- Carries a voltmeter, a charging socket and a service socket behind a hinged clear window on a robot's rear panel.
- Datum: the window's centre. The window's frame is 102 x 108 mm with an opening of 73 x 84 mm; its four M4 screws, on 90 x 76 mm, pass through this plate into the panel.
- The panel's opening behind is 72 x 80 mm.
- Voltmeter: bezel 42 x 26 mm, body 39 x 23 mm, barbs that snap behind a 2 mm sheet.
- Charging socket: 22 mm thread, 30 mm cap, 25 mm nut. Service socket: 16 mm thread, 20 mm cap, 19 mm nut. Each cap has a tab that reaches 5 mm beyond its rim.
- Load: a hand pushing plugs in. Sheltered, −20 to 60 °C.
- 50 a year.

The voltmeter's barbs settle the thickness: 2 mm. Aluminium 5052 in that gauge is stiff enough over a 72 x 80 mm opening and needs no paint behind a window. All openings are laser-cut in one go.

The outline copies the window's frame, 102 x 108 mm with 8 mm corners, so the frame's four screws clamp it all round. The meter goes on top, in a 39.4 x 23.4 mm cut-out. The two sockets sit side by side below, 34 mm apart, in holes of 22.3 and 16.2 mm. That leaves 9 mm between their caps for fingers, and 6 mm between the charging cap's tab and the meter. Both nuts stay inside the panel's opening.

The model, in OpenSCAD:

```openscad
// Meter plate.

$fn = 96;

// The four corners of a hole pattern.
function grid(across, along, centre = [0, 0]) =
    [for (i = [-1, 1], k = [-1, 1]) centre + [i * across / 2, k * along / 2]];

CLEAR_M4 = 4.5;  // clearance hole
PANEL_T = 2;
PANEL_HOLE = 22.3;  // IEC 60947-5-1
WINDOW_W = 102;
WINDOW_H = 108;
WINDOW_SCREWS = grid(90, 76);
METER_AT = [-5, 19];
METER_W = 42;
METER_H = 26;
SERVICE_AT = [-21, -20];
CHARGE_AT = [13, -20];

module drill(d, at = [[0, 0]]) {
    for (p = at) translate(p) circle(d = d);
}

// A rectangle with round corners.
module pad(width, length, radius) {
    offset(r = radius)
        square([width - 2 * radius, length - 2 * radius], center = true);
}

linear_extrude(PANEL_T)
    difference() {
        pad(WINDOW_W, WINDOW_H, 8);
        translate(METER_AT) square([METER_W - 2.6, METER_H - 2.6], center = true);
        drill(PANEL_HOLE, [CHARGE_AT]);
        drill(16.2, [SERVICE_AT]);
        drill(CLEAR_M4, WINDOW_SCREWS);
    }
```
